The cutter's console is topped by a smoked acrylic pane, 175.5 x 417.5 x 4 mm with 1 mm corner radii. Under it lie a painted steel deck, mounting tape and a display, and only the display may show. Please design the layer that hides the rest.

From the pane's front left corner, with x right and y rearward:
- Display: 78 x 30 mm, centred at x 58.5, y 50.5, in a deck opening of 80 x 32 mm. Its face is level with the top of the deck.
- Light ring: 46 mm across, standing up through a 46.4 mm hole in the pane at x 135.5, y 48.5.
- Two foam tapes, 10 mm wide, run front to rear at x 9 and x 165.5. They hold the pane to the deck through your part.

The deck is 2 mm below the pane, and the tapes need most of that. The room is at 15 to 30 °C. We build 15,000 a year.

Only the display may be seen through a smoked pane, so everything else needs an opaque layer right behind it. I use black adhesive PC film, 0.2 mm thick. That leaves 1.8 mm of the 2 mm gap for the foam tapes.

The film has the pane's full outline, 175.5 x 417.5 mm with 1 mm corners. A smaller one would show a strip of deck along the edge. It also gives both tapes a continuous face to stick to.

The display's opening is 78 x 30 mm, the size of the display itself. The deck's opening is 1 mm larger on every side, and the film alone would cover that gap only from straight above. The display's face lies 1.8 mm under the film, so at 45° one would see 1.8 mm past its edge: the gap and 0.8 mm of deck. A black foam frame round the opening therefore fills the space between film and deck. It is 1.8 mm thick like the tapes, 78 x 30 mm inside and 86 x 38 mm outside, so it spans the gap, rests on 3 mm of deck and stays 1.5 mm clear of the left tape. It is glued to the film, and the model shows the two as one solid. The round hole is 46.4 mm, like the pane's, and clears the light ring by 0.2 mm all round.

An 86 x 38 mm foam blank is stuck to the film first. A steel-rule die then cuts the outline and both openings together, the display's through the foam too, which keeps them in register and suits 15,000 a year.

The part in FreeCAD (millimetres):

```python
"""Pane mask, in the machine's coordinates: the pane's front left corner is at x 324.5, y 37.5, and its underside at z 264."""

import FreeCAD as App
import Part
from FreeCAD import Vector

HALF = 500
TOP = 268
CONSOLE_X0 = 324.5
PANE = 4
PANE_Y0 = 37.5
PANE_Y1 = 455
MASK_T = 0.2
BUTTON_X = 460
BUTTON_Y = 86
RING_D = 46
RING_HOLE = RING_D + 0.4
DISPLAY_X, DISPLAY_Y, DISPLAY_L, DISPLAY_W = 383, 88, 78, 30
DECK_Z = 262
FRAME_W = 4  # foam frame round the display: 1 over the gap, 3 on the deck

MASK_Z = TOP - PANE - MASK_T


def oblong(x0, x1, y0, y1, r, z=MASK_Z, thick=MASK_T):
    """A plate, as thick as the film unless told otherwise, with its upright edges rounded."""
    plate = Part.makeBox(x1 - x0, y1 - y0, thick, Vector(x0, y0, z))
    upright = [e for e in plate.Edges if e.BoundBox.ZLength > thick / 2]
    return plate.makeFillet(r, upright)


# the display's opening goes through film and foam
display = oblong(DISPLAY_X - DISPLAY_L / 2, DISPLAY_X + DISPLAY_L / 2, DISPLAY_Y - DISPLAY_W / 2, DISPLAY_Y + DISPLAY_W / 2, 1, DECK_Z, TOP - PANE - DECK_Z)
# black foam, glued under the film, closes the slanting view past the display
half_l, half_w = DISPLAY_L / 2 + FRAME_W, DISPLAY_W / 2 + FRAME_W
frame = oblong(DISPLAY_X - half_l, DISPLAY_X + half_l, DISPLAY_Y - half_w, DISPLAY_Y + half_w, 1, DECK_Z, MASK_Z - DECK_Z)
ring_hole = Part.makeCylinder(RING_HOLE / 2, MASK_T, Vector(BUTTON_X, BUTTON_Y, MASK_Z))

# only the display shows through it
mask = oblong(CONSOLE_X0, HALF, PANE_Y0, PANE_Y1, 1).fuse(frame)
mask = mask.cut(display).cut(ring_hole)

result = mask
Part.show(result)
```
